- Passes vacuum from a fixed housing into a turning stainless spindle without rubbing, as wear would shed dirt near wafers. Vacuum is 41 kPa below ambient; a leak of about 3 l/min is allowed.
- Heights are from the vacuum port, on the axis.
- Spindle: two lands of 9.94 mm, from 2.3 to 10.2 above and below the port, with a channel between them. Up to 120 rpm.
- Housing: bore 16 mm, entered from above. It is widened to 16.6 within 2.7 of the port and from 6.3 to 10.7, where no O-ring can seal.
- Lower bearing: its top is at -11, and its outer ring offers a face from 13.4 to 16 mm across. The upper bearing starts at 11.
- Air holes of 4 mm enter from both sides at ±8.5. Leakage must come from there and not through the greased bearings.
- An M3 screw from the front at -8.5 ends 6 mm from the axis. It may hold the sleeve but not distort it.
- 15 to 35 °C; 200 a year.

With nothing allowed to rub, the seal is a narrow gap. A 10 mm bore leaves 0.03 mm round the spindle, over about 6 mm on each side of the port. The leak is 2 x π x 0.01 x 0.00003³ x 41,000 / (12 x 0.000018 x 0.006) = 0.000054 m³/s, or 3.2 l/min. It grows with the cube of the gap, so bore and outside are ground true to each other.

Phosphor bronze expands almost like the stainless spindle, and won't seize on it if they ever touch.

A skirt with a 13.5 mm bore stands on the lower bearing's outer ring. The top ends at 8.5, which is 2.5 mm short of the upper bearing. Both ends of the gap thus meet outside air, the lower one through holes in the skirt.

Two O-rings at ±4 seal the outside, clear of the widened bore. The screw's tip stands in a 3.4 mm hole with play, so it can't squeeze the bore.

The part in FreeCAD (millimetres):

```python
"""Seal sleeve. The origin lies at the vacuum port. Its skirt stands on the lower bearing's outer ring, and its top ends well short of the upper bearing."""

import FreeCAD as App
import Part
from FreeCAD import Vector

UP = Vector(0, 0, 1)
REAR = Vector(0, 1, 0)
SIDES = (-1, 1)
CLEAR = {2: 2.2, 2.5: 2.7, 3: 3.4, 4: 4.5}
HOUSING_THROAT = 13.5
SPINDLE_BEARING = (8, 16, 5, 10.6)  # 688: bore, outside, width, inner ring
SLEEVE_BORE = 10
SEAL_L = 22
SLIP = 0.01
LEAD_IN = (0.3, 0.8)
SLEEVE_D = SPINDLE_BEARING[1] - SLIP
SLEEVE_CHANNEL = 14
BREATHER_AT = 8.5
GROOVE_W = 1.4
STATIC_DEEP = 0.8
STATIC_SEAL_AT = 4
CHANNEL_W = 3
GALLERY_D = 2.5


def both(size, middle=0):
    return middle - size / 2, middle + size / 2


def bore(d, z):
    """A hole along y, right through the sleeve."""
    reach = SLEEVE_D / 2 + 1
    return Part.makeCylinder(d / 2, 2 * reach, Vector(0, -reach, z), REAR)


def turned(*points):
    """A half section (radius, z), revolved about z."""
    corners = [Vector(r, 0, z) for r, z in points]
    section = Part.Face(Part.makePolygon(corners + corners[:1]))
    return section.revolve(Vector(0, 0, 0), UP, 360)


def groove(inner, outer, middle, width):
    low, high = both(width, middle)
    return turned((inner / 2, low), (outer / 2, low), (outer / 2, high), (inner / 2, high))


foot, top, inner, outer, clear = -SEAL_L / 2, BREATHER_AT, SLEEVE_BORE / 2, SLEEVE_D / 2, HOUSING_THROAT / 2
sleeve = turned((inner, -top), (clear, -top), (clear, foot), (outer - LEAD_IN[0], foot), (outer, foot + LEAD_IN[1]), (outer, top), (inner, top))
sleeve = sleeve.cut(groove(SLEEVE_CHANNEL, SPINDLE_BEARING[1], 0, CHANNEL_W))
for s in SIDES:
    sleeve = sleeve.cut(groove(SPINDLE_BEARING[1] - 2 * STATIC_DEEP, SPINDLE_BEARING[1], s * STATIC_SEAL_AT, GROOVE_W))
sleeve = sleeve.cut(bore(GALLERY_D, 0))
for angle in (0, 90):  # a screw's tip stands in one hole without pressing, and two others then face the breathers
    sleeve = sleeve.cut(bore(CLEAR[3], -top).rotated(Vector(0, 0, 0), UP, angle))

result = sleeve.removeSplitter()
Part.show(result)
```
